Autopilot, radios, sounder and control board of a survey boat share one housing inside the hull. Datum: middle of its floor's underside; x forward, y to port.

- It stands on four rubber mounts, 15 across, tapped M4, at x ±60, y ±86.
- Board: 100 × 70, centred at x −23, y −30, underside 10 up, holes 92 × 62 apart for 2.9 mm tapping screws.
- Other modules lie within x −71 to 83, y ±65, and reach 33 high with plugs.
- Two M20 sockets with flats 18 apart, above and below, face forward at x 88, y ±61, 31 up. Flanges are 26 across; plugs are twisted by hand.
- Six leads enter over the long sides within 40 of the middle, 38 to 42 up.
- A flat lid takes 2.9 mm screws at x ±60, y ±74.
- Room: 95 aft, 113 to each side, 62 high.
- Contents under 0.3 kg, at 22 m/s². 25 a year.

Contents of 0.3 kg at 22 m/s² load this box with under 7 N, so the connections shape it, not strength. It is an open tray of sintered PA12, 176 × 156 × 46 mm with 1.8 mm walls, printed open side up without tooling.

The height follows from the sockets: a 26 mm flange centred 31 up reaches 44. Their holes are 20.4 mm with flats 18.2 apart, so a twisted plug can't turn its socket.

Each long side has a notch 90 wide and 18 deep from the top edge. Leads drop in with their plugs on, and the lid closes over them.

Four ears, 4 mm thick, reach out to the rubber mounts, so the fixing screws stay outside. The lid's screws bite into full-height columns merged with the side walls. Four 7 mm bosses lift the board to 10 mm, with blind pilot holes, so the floor stays closed.

CAD program (CadQuery, mm):

```python
"""Electronics box."""

import cadquery as cq

BASE = (True, True, False)
CLEAR = {3: 3.4, 4: 4.5, 5: 5.5, 6: 6.6}  # clearance holes, ISO 273 medium
PILOT = {2.9: 2.3, 3.5: 2.8}  # pilot holes for tapping screws
SOCKET_PLAY = 0.4  # of an M20 socket's thread in its hole
KEYED_PLAY = 0.2
BUFFER_D = 15
BOX = (176, 156, 46)
BOX_WALL = 1.8
BOX_EAR_T = 4
BOX_NOTCH = (90, 18)
BOX_EARS, LID_SCREWS = (120, 172), (120, 148)  # spacings
HARNESS_Y = 61
HARNESS_Z = 31
HARNESS_THREAD = 20
HARNESS_FLATS = 18
BOARD_HOLES = (92, 62)
BOARD_AT = (-23, -30, 10)

length, width, height = BOX

ears = (
    cq.Workplane("XY")
    .pushPoints([(BOX_EARS[0] / 2, 0), (-BOX_EARS[0] / 2, 0)])
    .slot2D(BOX_EARS[1] + BUFFER_D, BUFFER_D, 90)
    .extrude(BOX_EAR_T)
)
lid_posts = (
    cq.Workplane("XY", origin=(0, 0, BOX_WALL))
    .rarray(*LID_SCREWS, 2, 2)
    .circle(4)
    .extrude(height)
)
cavity = (
    cq.Workplane("XY", origin=(0, 0, BOX_WALL))
    .box(length - 2 * BOX_WALL, width - 2 * BOX_WALL, height, centered=BASE)
    .edges("|Z")
    .fillet(3)
    .cut(lid_posts)
)
# cable ways in both sides
cable_ways = (
    cq.Workplane("XY", origin=(0, 0, height))
    .box(BOX_NOTCH[0], 2 * width, 2 * BOX_NOTCH[1])
    .edges("|Y")
    .fillet(4)
)
# the harness sockets' holes, with two flats
flats = cq.Workplane("XY", origin=(0, 0, HARNESS_Z)).box(2 * length, width, HARNESS_FLATS + KEYED_PLAY)
sockets = (
    cq.Workplane("YZ", origin=(length / 2, 0, 0))
    .pushPoints([(HARNESS_Y, HARNESS_Z), (-HARNESS_Y, HARNESS_Z)])
    .circle((HARNESS_THREAD + SOCKET_PLAY) / 2)
    .extrude(-BOX_WALL)
    .intersect(flats)
)
board_bosses = (
    cq.Workplane("XY", origin=(BOARD_AT[0], BOARD_AT[1], 1))
    .rarray(*BOARD_HOLES, 2, 2)
    .circle(7 / 2)
    .extrude(BOARD_AT[2] - 1)
    .faces(">Z")
    .edges()
    .chamfer(0.3)
)

result = (
    cq.Workplane("XY")
    .box(length, width, height, centered=BASE)
    .edges("|Z")
    .fillet(5)
    .union(ears)
    .cut(cavity)
    .cut(cable_ways)
    .cut(sockets)
    .union(board_bosses)
    .copyWorkplane(cq.Workplane("XY", origin=BOARD_AT))
    .rarray(*BOARD_HOLES, 2, 2)
    .hole(PILOT[2.9], 8.5)
    .copyWorkplane(cq.Workplane("XY", origin=(0, 0, height)))
    .rarray(*LID_SCREWS, 2, 2)
    .hole(PILOT[2.9], 10)
    .copyWorkplane(cq.Workplane("XY", origin=(0, 0, BOX_EAR_T)))
    .rarray(*BOX_EARS, 2, 2)
    .hole(CLEAR[4], BOX_EAR_T)
)
```
